- The pin on which a walking robot's foot rolls sideways, ±20°.
- Datum: front face of the foot's front lug; distances run rearward along the axis.
- Front lug from 0 to 10 mm, rear lug from 32 to 54, both of aluminium 7075-T6 and reamed 10 mm in line. The axle must not turn or creep in them.
- Between them, from 11 to 31, sits the ankle's middle piece with two PTFE-lined bushes of 10 mm bore, each 9 mm deep from its end. They rub on the axle.
- Worst load: 5 kN across the axle, shared by the bushes, with shocks at each step.
- It goes in from the front, before the shoe. There are 30 mm free behind the rear lug.
- It must come out again for service.
- 100 a year.

The bushes want a smooth, hard surface, and the steps bend the pin. 42CrMo4 suits both: turned from bar, hardened to 40 HRC, and ground.

Each bush passes on 2.5 kN. Taking the pin as a beam that rests at the middle of each lug, the front lug carries 2.9 kN and the rear one 2.1. The moment is greatest at the rear bush, 16.5 mm from the middle of its deeper lug: 35 N m. On a 10 mm pin that is 355 MPa, far below what this steel stands at that hardness.

The shank is ground 0.03 mm under the bore, room for retaining compound, which stops it turning. Glue alone shouldn't keep a foot on, so a head of 13 × 1.5 mm bears on the front lug, and a circlip sits in a 9.6 mm groove right behind the rear one. The groove lies outside the loaded length.

With the clip off and the compound warmed, the axle drives out forwards. The compound must be a medium-strength grade, and the lugs kept below 100 °C: strong grades let go only at about 250 °C, which would leave the aluminium soft for good.

CAD program (CadQuery, mm):

```python
"""Ankle roll axle."""

import cadquery as cq

BOND = 0.03
CIRCLIPS = {10: (9.6, 1.8), 16: (15.2, 2.2)}
CIRCLIP_GROOVE = 1.1

ANKLE_EARS = (22, 30)
ANKLE_PIN = 10
CLEVIS_X = (-33, 21)


def axle_profile(span):
    """A headed axle through a fork that is span wide; the head bears on z = 0."""
    r, end = (ANKLE_PIN - BOND) / 2, -span - CIRCLIP_GROOVE - 1.3
    return [
        (0, end),
        (r - 0.5, end),
        (r, end + 0.5),
        (r, 0),
        (ANKLE_PIN / 2 + 1.5, 0),
        (ANKLE_PIN / 2 + 1.5, 1.5),
        (0, 1.5),
    ]


def axle_groove(span):
    d = CIRCLIPS[ANKLE_PIN][0]
    return (
        cq.Workplane("XY", origin=(0, 0, -span))
        .circle(d)
        .circle(d / 2)
        .extrude(-CIRCLIP_GROOVE)
    )


AXLES = {"pitch": 2 * ANKLE_EARS[1], "roll": CLEVIS_X[1] - CLEVIS_X[0]}
span = AXLES["roll"]

axle = (
    cq.Workplane("XZ")
    .polyline(axle_profile(span))
    .close()
    .revolve(360, (0, 0, 0), (0, 1, 0))
    .cut(axle_groove(span))
)

result = axle
```
